- A coloured ring that hides eight screws round a robot's forearm, and comes off by hand for service.
- Its seat is a rebate 93.6 mm across and 12 mm wide. One side has a shoulder about 0.7 mm high; the other is open to the end of the forearm.
- The screw heads lie 0.3 mm below the rebate's floor.
- The skin at the shoulder is about 95 mm across, and narrows from there. Past the open side, 0.6 mm away, another link, 96 mm across, turns, and the ring must not creep toward it.
- For service it is pushed over the 95 mm skin to a waist of 82 × 79 mm, and later drawn back.
- It sees hands, cleaning wipes and room temperature.
- 300 a year, plus spares.

The ring has to stretch, grip and return, so it is moulded in TPU, with the colour in the material. No clip or glue is needed.

The bore is 92.4 mm at one edge and 92.1 mm at the other. On its 93.6 mm seat the band is stretched by 1.3 to 1.6 %, and that grip keeps it from creeping toward the turning link. Passing the 95 mm skin stretches it by about 3 %, which TPU takes without lasting set.

It fills the 12 mm width. The section is about 1.9 mm thick, so the band stands some 1.1 mm proud of the skin at the shoulder. At the open side it stands 0.7 mm proud of the turning link and gives fingers an edge to push. Bore and outside both narrow slightly toward the same edge, which lets the ring leave its tapered core and the cavity.

The model, in FreeCAD:

```python
"""Band."""

import FreeCAD as App
import Part
from FreeCAD import Vector

BAND_D = 96

BAND_W = 12
BAND_T = 1.2
BAND_STRETCH = 0.6

# a soft ring that is stretched over the forearm's screws, drawn as moulded
r, bore = BAND_D / 2, BAND_D / 2 - BAND_T - BAND_STRETCH
band = Part.makeCone(r + 0.1, r - 0.1, BAND_W).cut(Part.makeCone(bore, bore - 0.15, BAND_W))

result = band
Part.show(result)
```
